Three identical wheels carry the drive from a motor pinion to a stationary ring inside a conveyor drum. Design the wheel.

- Pinion: steel, module 0.8, 12 teeth, 25° pressure angle, profile shift +0.2.
- Ring: PA6, 60 internal teeth, shift −0.2.
- The wheel's centre runs 14.4 mm from the pinion's axis, on a plain steel pin of 5 mm.
- Along the pin there is 8.25 mm, between a plastic boss 9.8 mm across and a flat aluminium face. The wheel may rub on either.
- It turns on the pin at about 1,170 rpm, in both directions.
- Tooth load is 20 N in normal running and 45 N in a jam.
- Neither pinion nor ring has backlash cut into it, so the wheel must provide it.
- Warm oil, 20,000 hours.
- Output: 30,000 wheels a year.

Acetal slides well on a steel pin in oil, needs no bush and moulds with its teeth finished, which suits 30,000 a year.

The 14.4 mm centre distance at module 0.8 leaves 24 teeth for the wheel. A profile shift of −0.2 matches the pinion's +0.2. The teeth are thinned by 0.16 mm for backlash, and the 5.2 mm bore leaves running play on the pin.

A solid wheel would shrink unevenly and spoil the teeth. It is therefore cored 3 mm deep from both faces, leaving a 2 mm web, a hub wall of 1.65 mm and about 2.2 mm of rim under the roots. The face stays 8 mm wide, with 0.25 mm of float.

The hub's end rubs on its neighbour, so a gate mark must not stand proud there. Three shallow wells, 0.5 mm deep, keep the gates below that face.

The model, in CadQuery:

```python
"""First planet. Cored from both faces, to a web in the middle; three wells across the hub's end keep the gates under the running face."""

from math import acos, cos, pi, radians, sin, tan
import cadquery as cq

PLANET_1 = (0.8, 24, -0.2, 0.2)
FACE, PRESSURE_ANGLE = 8, 25
PIN_D = 5
PLANET_PLAY, PLANET_HUB, PLANET_RIM, PLANET_WEB, GATE_WELL = 0.2, 8.5, 12.5, 2, (3, 2, 0.5)


def teeth(wheel):
    """Involute outline with a tooth on +x."""
    module, count, shift, thin = wheel
    alpha, pitch = radians(PRESSURE_ANGLE), module * (count / 2 + shift)
    base = module * count / 2 * cos(alpha)
    low, high = pitch - module, pitch + module
    root, tip = low - module / 4, high

    def polar(r, angle, k):
        angle += 2 * pi * k / count
        return (r * cos(angle), r * sin(angle))

    def flank(r, side, k):
        roll = acos(base / max(r, base))
        half = (pi / 2 + 2 * shift * tan(alpha) - thin) / count + tan(alpha) - alpha - tan(roll) + roll
        return polar(r, side * half, k)

    radii = [low + (high - low) * i / 6 for i in range(7)]
    outline = cq.Workplane("XY").moveTo(*flank(low, -1, 0))
    for k in range(count):
        outline = (
            outline.spline([flank(r, -1, k) for r in radii[1:]], includeCurrent=True)
            .threePointArc(polar(tip, 0, k), flank(high, 1, k))
            .spline([flank(r, 1, k) for r in radii[-2::-1]], includeCurrent=True)
            .threePointArc(polar(root, 0, k + 0.5), flank(low, -1, k + 1))
        )
    return outline.close()


hub, rim, deep = PLANET_HUB / 2, PLANET_RIM / 2, (FACE - PLANET_WEB) / 2

core = (
    cq.Workplane("XZ")
    .polyline([(hub, 0), (rim, 0), (rim - 0.15, deep), (hub + 0.15, deep)])
    .close()
    .revolve(360, (0, 0, 0), (0, 1, 0))
    .faces(">Z")
    .edges()
    .fillet(0.5)
)

wells = (
    cq.Workplane("XY", origin=(0, 0, FACE))
    .polarArray(hub - 1, 0, 360, 3)
    .rect(*GATE_WELL[:2])
    .extrude(-GATE_WELL[2])
)

gear = (
    teeth(PLANET_1)
    .extrude(FACE)
    .cut(cq.Workplane("XY").circle((PIN_D + PLANET_PLAY) / 2).extrude(FACE))
    .cut(core)
    .cut(core.mirror("XY").translate((0, 0, FACE)))
    .cut(wells)
)

result = gear
```
